- Holds a transmitter's thumb stick and swings 25° each way inside a drum.
- Datum: its own pivot axis y, z along the stick.
- Bearing walls 9 mm either side, leaning 0.6°. The one at -y has a plain 3 mm pin; the other a 3 mm potentiometer shaft with a flat 1 mm from its axis, which must turn without play.
- The drum's skin is a cylinder about x, 16.4 to 18 mm from that axis, with a round-ended opening 21.8 mm along x and 17.4 wide. Its ends may stop the travel.
- Stick: 4 mm steel, knurled foot, tip at z 42.5.
- Centring: on the pin's side a lever turns about a pivot 13 mm to the +x side of the axis. A spring lifts its far end, 25.5 mm from its pivot, with 1.9 N. Its upper edge lies at z 0.5, with a notch 6 mm wide and down to z -3 that straddles the pin and a hub round it.
- Leaving the centre should take about 0.5 N at the tip, nearly alike both ways.
- 6,000 a year.

The lever settles the cam. Its moment is 1.9 x 25.5 = 48 N mm. A cam corner 4 mm from the axis, on the side of the lever's pivot, is rounded by 0.3 mm and so bears at 3.7 mm, which gives 48 / 9.3 x 3.7 = 19 N mm. One at 8.3 mm on the other side bears at 8 mm and gives 48 / 21 x 8 = 18 N mm. At the tip that is 0.45 and 0.43 N.

The piece is moulded in glass-filled nylon: a hollow dome on two legs, one of which ends in the cam. The dome has an 8 mm radius about z 12. At 25° it meets the end of the drum's opening, so the two end the travel without another part. Its 1.6 mm wall avoids a thick lump.

The stick presses 8 mm deep into a 3.97 mm bore. The potentiometer's hole is flatted and 0.03 mm tight; the pin's is 3.1 mm and runs free. The legs clear the walls by 0.25 mm where they come closest. Side cores form the pivot holes.

The part in build123d (millimetres):

```python
"""Stick ball. A hollow dome on two legs, one of which ends in the centring cam."""

import math
from build123d import *

DRAFT = 1.0
DOWN = (Align.CENTER, Align.CENTER, Align.MAX)


def tan(degrees):
    return math.tan(math.radians(degrees))


def four(x, y):
    return [(x, y), (-x, y), (-x, -y), (x, -y)]


def pairs(*places):
    return [(side * x, y) for x, y in places for side in (-1, 1)]


DRUM_T = 1.6
TICK_W = 0.4
TICK_DEPTH = 0.25
BALL_TICKS = (4.4, 5.4, 6.4)
CRADLE_Y = 9
END_PLAY = 0.25
GIMBAL_DRAFT = 0.6
AXLE_D = 3
AXLE_FLAT = 1
PRESS = 0.03
LEAD_IN = 0.3
CAM_CORNERS, CAM_Z, CAM_ROUND, CAM_HUB_R, CAM_HEEL, CAM_BACK = (-4, 8.3), 0.5, 0.3, 2.6, 2, 6.4
BALL_R = 8
BALL_Z = 12
BALL_TOP = 19.6
LEG = (8, 3.6, -3)
STICK_D = 4
STICK_GRIP = 8


def oblong(w, h, r=0.0, x=0.0, y=0.0):
    return [(x + dx, y + dy, r) for dx, dy in four(w / 2, h / 2)]


def outline(corners, inset=0.0, z=0.0):
    """The face inside the rounded corners, drawn in by inset, at height z."""
    if sum(a[0] * b[1] - b[0] * a[1] for a, b in zip(corners, corners[1:] + corners[:1])) < 0:
        corners = corners[::-1]
    points, ends, edges = [Vector(x, y, z) for x, y, _ in corners], [], []
    for k, (*_, r) in enumerate(corners):
        come, go = (points[k] - points[k - 1]).normalized(), (points[(k + 1) % len(points)] - points[k]).normalized()
        turn = math.atan2(come.cross(go).Z, come.dot(go))
        corner = points[k] + Vector(0, 0, 1).cross(come + go) * (inset / (1 + come.dot(go)))
        reach = r and max(r - inset * math.copysign(1, turn), 0.3 * r) * abs(math.tan(turn / 2))
        ends.append((corner - come * reach, come, corner + go * reach))
    for (start, come, end), following in zip(ends, ends[1:] + ends[:1]):
        if (end - start).length > 1e-6:
            edges.append(Edge.make_tangent_arc(start, come, end))
        edges.append(Edge.make_line(end, following[0]))
    return Face(Wire(edges))


def stepped(corners, *levels):
    """A solid through levels (z, inset) of one outline: drafted walls, bevels and steps."""
    return Solid.make_loft([outline(corners, inset, z).outer_wire() for z, inset in levels], ruled=True)


def drafted(corners, z0, z1, draft=DRAFT, inset=0.0):
    """A wall or pad that has its size at z0 and narrows toward z1."""
    return stepped(corners, (z0, inset), (z1, inset + abs(z1 - z0) * tan(draft)))


def turned(profile):
    """A profile of (radius, z), revolved about z."""
    return Solid.revolve(Face(Wire.make_polygon([(r, 0, z) for r, z in profile])), 360, Axis.Z)


def post(d, z0, z1, draft=DRAFT):
    """A round boss or core pin that has its size at z0 and narrows toward z1."""
    return turned([(0, z0), (d / 2, z0), (d / 2 - abs(z1 - z0) * tan(draft), z1), (0, z1)])


def running(x, top):
    """How far a moving member may reach toward the bearer at x: both are drafted, and come closest at the member's top."""
    return x - top * tan(GIMBAL_DRAFT) - END_PLAY


def axle_hole(side, inner, face, reach):
    """The moving member's hole on that side, with a lead-in at its face: round to run on the pivot pin, flatted and tight on the potentiometer's shaft."""
    r, flat = (AXLE_D - PRESS if side > 0 else AXLE_D + 0.1) / 2, AXLE_FLAT - PRESS
    with BuildPart() as hole:
        with Locations(Location((0, 0, 0), (0, 90 * side, 0))):
            add(turned([(0, inner), (r, inner), (r, face - LEAD_IN), (r + LEAD_IN, face), (r + LEAD_IN, reach), (0, reach)]))
        if side > 0:
            with BuildSketch(Plane.XZ):
                Polygon((0, flat), (face - 2 * LEAD_IN, flat), (face + 1 - 2 * LEAD_IN, flat + 1), (0, flat + 1), align=None)
            extrude(amount=AXLE_D, both=True, mode=Mode.SUBTRACT)
    return hole.part


def cam_wall(face, thick, top):
    """The drafted slice in which a centring cam lies, on side -1."""
    return drafted(oblong(thick, 30, 0, thick / 2 - face, 0), top, -CAM_HUB_R - 1, GIMBAL_DRAFT)


def centring_cam(face, thick, top, back):
    """Two shoulders beside the hub of the axle; the far one's heel slopes up to back."""
    near, far = CAM_CORNERS
    with BuildPart() as cam:
        with BuildSketch(Plane.YZ.offset(-face)):
            add(outline([(near - top * tan(GIMBAL_DRAFT), top, 0), (near, CAM_Z, CAM_ROUND), (far, CAM_Z, CAM_ROUND), (far, CAM_Z + CAM_HEEL, 0), (back, top, 0)]))
            Circle(CAM_HUB_R)
            Rectangle(2 * CAM_HUB_R, CAM_HUB_R, align=(Align.CENTER, Align.MIN))
        extrude(amount=thick)
        add(cam_wall(face, thick, top), mode=Mode.INTERSECT)
    return cam.part


QUARTER = Location((0, 0, 0), (0, 0, 90))
LEG_FACE = running(CRADLE_Y, BALL_Z)

(leg_w, leg_t, leg_z), rim = LEG, BALL_Z - 1.5
with BuildPart() as scale:
    with BuildSketch(Plane.XY.offset(BALL_Z)):
        with Locations(*pairs((BALL_TICKS[1], 0))):
            Rectangle(BALL_TICKS[2] - BALL_TICKS[0], TICK_W)
        with Locations(*pairs(*[(x, 0) for x in BALL_TICKS])):
            Rectangle(TICK_W, 2)
    extrude(amount=BALL_R)
    with Locations((0, 0, BALL_Z)):
        Sphere(BALL_R - TICK_DEPTH, mode=Mode.SUBTRACT)
with BuildPart() as ball:
    with Locations((0, 0, BALL_Z)):
        Sphere(BALL_R, arc_size1=0, align=None)
        Cylinder(BALL_R, BALL_Z - rim, align=DOWN)
        Sphere(BALL_R - DRUM_T, arc_size1=0, align=None, mode=Mode.SUBTRACT)
        Cylinder(BALL_R - DRUM_T, BALL_Z - rim, align=DOWN, mode=Mode.SUBTRACT)
    add(post(STICK_D + 2 * DRUM_T, BALL_Z + 7, rim))
    split(bisect_by=Plane.XY.offset(BALL_TOP), keep=Keep.BOTTOM)
    add(scale.part, mode=Mode.SUBTRACT)
    add(drafted(oblong(leg_w, leg_t, 0, 0, LEG_FACE - leg_t / 2), BALL_Z, leg_z, GIMBAL_DRAFT))
    add(QUARTER * centring_cam(LEG_FACE, leg_t, BALL_Z, CAM_BACK))
    for side in (-1, 1):  # the legs run on up into the dome
        root = drafted(oblong(2 * CAM_BACK, leg_t, 0, 0, side * (LEG_FACE - leg_t / 2)), BALL_Z, BALL_TOP, -GIMBAL_DRAFT)
        add(root & Solid.make_sphere(BALL_R - 0.5, Plane.XY.offset(BALL_Z)))
        add(QUARTER * axle_hole(side, 4.5, LEG_FACE, 12), mode=Mode.SUBTRACT)
    with Locations((0, 0, BALL_TOP)):
        Cylinder((STICK_D - PRESS) / 2, STICK_GRIP, align=DOWN, mode=Mode.SUBTRACT)

result = ball.part
```
